- The axle on which one finger of a rock-gripping claw swings through about 45 degrees.
- Datum: outer face of the first lug. The nylon lugs are 4.5 mm thick, with 14.3 mm between them, so the far face is at 23.3 mm. The nylon finger between them is 14 mm wide.
- All holes are 3.00 mm and in line. The part must turn freely in them with little play, and mustn't wander out.
- Load: 180 N square to the axis when this finger grips alone at the drive's torque limit. The rock gives 60 N of it at the finger's middle, and the drive's link 120 N, 8.5 mm from there toward the far lug.
- Fingers are taken off for cleaning, from one side, with hand tools.
- Sand and grease. 18 a year.

It has to come out for cleaning, so it is a headed pin with a groove for an E-clip, and not a pressed one. It is turned from stainless 303, which cuts cleanly and doesn't rust under the grease.

The body is 2.96 mm across, 0.04 mm under the holes. If the lugs carry at their middles, 18.8 mm apart, the far one takes 90 + 120 x 8.5 / 18.8 = 144 N and the first one 36 N, since the link pushes to one side. With a load that rises steadily along the finger's 14 mm toward that side, the pin bends with about 620 N mm. That is some 240 MPa, about the yield of annealed bar, so the bar must be cold-drawn, and the drive's torque limit matters here. Shear is only 21 MPa, at the far lug.

The head is 5 mm across and 1.2 mm thick. The groove is 2.3 mm across and starts 23.7 mm from the head, which leaves 0.4 mm of end play so that the clip never pinches the lugs. A further 1.2 mm of pin, with a small chamfer, backs the groove and leads the pin in.

The part in CadQuery (millimetres):

```python
"""Finger pivot."""

import cadquery as cq

PRINT_PLAY = 0.15
RUNNING_PLAY = 0.04
PIN_D = 3
PIN_HEAD_D = 5
PIN_HEAD_T = 1.2
CLIP_GROOVE = 2.3
CLIP_T = 0.6
CLIP_PLAY = 0.4
PIN_END = 1.2
LUG_W = 4.5
FINGER_W = 14
LUG_OUT = FINGER_W / 2 + PRINT_PLAY + LUG_W


def clipped_pin_profile(grip, play):  # its head bears on z = 0
    r, groove, under = (PIN_D - play) / 2, CLIP_GROOVE / 2, -grip - CLIP_PLAY
    over = under - CLIP_T - 0.05
    return [(0, over - PIN_END), (r - 0.3, over - PIN_END), (r, over - PIN_END + 0.3), (r, over), (groove, over), (groove, under), (r, under),
            (r, 0), (PIN_HEAD_D / 2, 0), (PIN_HEAD_D / 2, PIN_HEAD_T), (0, PIN_HEAD_T)]


profile = clipped_pin_profile(2 * LUG_OUT, RUNNING_PLAY)

result = cq.Workplane("XZ").polyline(profile).close().revolve(360, (0, 0, 0), (0, 1, 0))
```
